A hose of 6 mm bore hangs from the side of a fuel tap, and this elbow turns the flow from horizontal to straight down into it. From the collar seat in the tap's boss inwards, a 9.3 mm bore, 2.5 mm deep, takes a 7 x 1.5 O-ring, and a pilot bore, tapering from 7.0 to 6.75 mm, ends at 6.3 mm; outwards, a 12.2 mm pocket is 1.4 mm deep with a flat 5.6 mm below the axis, and its rim will be rolled in to 10.8 mm, ending 2.8 mm from the seat. The hose may be pulled down with 100 N, no passage may be under 3 mm, and 200,000 are needed a year for petrol at -20 to 60 °C.

Zinc, die cast to size, gives spigot, collar and barb in one piece without machining. One slide forms the whole spigot, so no seam lies under the O-ring.

The spigot is 7 mm under the ring, which is squeezed about 24%, and its end fits the pilot with 0.1 mm play to centre it. The collar is 11.9 mm across and 1.4 mm thick, so the rolled rim overlaps it by 0.55 mm, but by only 0.1 mm at the middle of its upper and lower flats. Its lower flat stops the elbow from turning.

The barb hangs 8.8 mm outside the seat; 100 N there gives at most about 28 MPa in the spigot. Its 6.2 mm shank carries two rounded 7.5 mm beads that grip the hose. Two tapered cores meet at the corner, where the bore is narrowest at 3.2 mm.

CAD program (FreeCAD, mm):

```python
"""Elbow. Its origin is where the two axes meet."""

from math import radians, sin, tan

import FreeCAD as App
import Part
from FreeCAD import Vector

DRAFT = 1.5
OUTLET_L = 17.8
LIP_AT = 16.4
COLLAR_D, COLLAR_AT, COLLAR_PLAY = 12.2, 15, 0.3
COLLAR_FLAT = 5.5  # the lower flat keys the elbow, the upper one leaves room for the gate's mark
GLAND_AT = 12.5
SPIGOT_D = 7
SPIGOT_AT = 9
WAY_D = 4.4
ELBOW_D, ELBOW_AT, ELBOW_END, STEP_D = 8, 23.8, 27.6, 9.4
BARB_D, BARB_L = 6.2, 18
BEAD_D, BEAD_W, BEADS = 7.5, 1.8, (11, 14.8)
BARB_BORE = 4

BARB_AXIS = App.Placement()
SPIGOT_AXIS = App.Placement(Vector(0, ELBOW_AT, 0), App.Rotation(Vector(1, 0, 0), 90))


def slope(length, angle=DRAFT):
    """What a diameter gains over a length, at this angle a side."""
    return 2 * length * tan(radians(angle))


def turned(placement, *corners):
    """A solid of revolution about the placement's z axis. Corners are (diameter, height) or (diameter, height, radius)."""
    points = [Vector(d / 2, 0, h) for d, h, *_ in corners]
    section = []
    last = points[-1]
    for i, (_, _, *radius) in enumerate(corners):
        point = points[i]
        if radius:
            r = radius[0]
            back = (points[i - 1] - point).normalize()
            ahead = (points[i + 1] - point).normalize()
            half = back.getAngle(ahead) / 2
            start = point + back * (r / tan(half))
            middle = point + (back + ahead).normalize() * (r / sin(half) - r)
            end = point + ahead * (r / tan(half))
            section += [Part.LineSegment(last, start), Part.Arc(start, middle, end)]
            last = end
        else:
            section.append(Part.LineSegment(last, point))
            last = point
    face = Part.Face(Part.Wire([curve.toShape() for curve in section]))
    solid = face.revolve(Vector(0, 0, 0), Vector(0, 0, 1), 360)
    solid.Placement = placement
    return solid


def rod(placement, *corners):
    """The same, closed to the axis at both ends."""
    return turned(placement, (0, corners[0][1]), *corners, (0, corners[-1][1]))


def spigot_d(along):
    """The elbow's spigot is SPIGOT_D under its O-ring, and drafted."""
    return SPIGOT_D + slope(along - (GLAND_AT + COLLAR_AT) / 2, 2)


def elbow_bores():
    """The two meeting bores: along the spigot and up the barb."""
    return (rod(SPIGOT_AXIS, (WAY_D, SPIGOT_AT), (WAY_D - slope(ELBOW_END - 1.6 - SPIGOT_AT), ELBOW_END - 1.6, 0.4)),
            rod(BARB_AXIS, (BARB_BORE, -BARB_L), (BARB_BORE - slope(BARB_L, 1.4), 0)))


collar = COLLAR_D - COLLAR_PLAY
spigot = turned(
    SPIGOT_AXIS,
    (0, SPIGOT_AT), (spigot_d(SPIGOT_AT) - 0.6, SPIGOT_AT), (spigot_d(SPIGOT_AT + 0.5), SPIGOT_AT + 0.5), (spigot_d(COLLAR_AT), COLLAR_AT, 0.3),
    (collar, COLLAR_AT), (collar, LIP_AT), (STEP_D, LIP_AT + 0.09, 0.3), (STEP_D, OUTLET_L, 0.3), (ELBOW_D, OUTLET_L + 0.3, 0.4), (ELBOW_D, ELBOW_END - 0.1, 0.4), (0, ELBOW_END),
).common(Part.makeBox(2 * collar, 2 * ELBOW_AT, 2 * COLLAR_FLAT, Vector(-collar, -ELBOW_AT, -COLLAR_FLAT))).removeSplitter()

beads = [Part.makeTorus((BEAD_D - BEAD_W) / 2, BEAD_W / 2, Vector(0, 0, -place)) for place in BEADS]


def bead_root(edge):
    """Whether an edge is where a bead meets the barb."""
    return (isinstance(edge.Curve, Part.Circle) and abs(edge.Curve.Radius - BARB_D / 2) < 0.001
            and any(abs(edge.CenterOfMass.z + place) < BEAD_W / 2 for place in BEADS))


elbow = rod(BARB_AXIS, (BARB_D - 0.8, -BARB_L), (BARB_D, -BARB_L + 0.8, 0.5), (BARB_D, 0)).multiFuse(beads)
elbow = elbow.makeFillet(0.3, [edge for edge in elbow.Edges if bead_root(edge)])
elbow = elbow.fuse(spigot)
# the seam between barb and spigot
seam = App.BoundBox(-ELBOW_D / 2, -ELBOW_D / 2, -ELBOW_D / 2, ELBOW_D / 2, ELBOW_D / 2, -1)
elbow = elbow.makeFillet(0.3, [edge for edge in elbow.Edges if seam.isInside(edge.CenterOfMass)])
for bore in reversed(elbow_bores()):
    elbow = elbow.cut(bore)

result = elbow
Part.show(result)
```
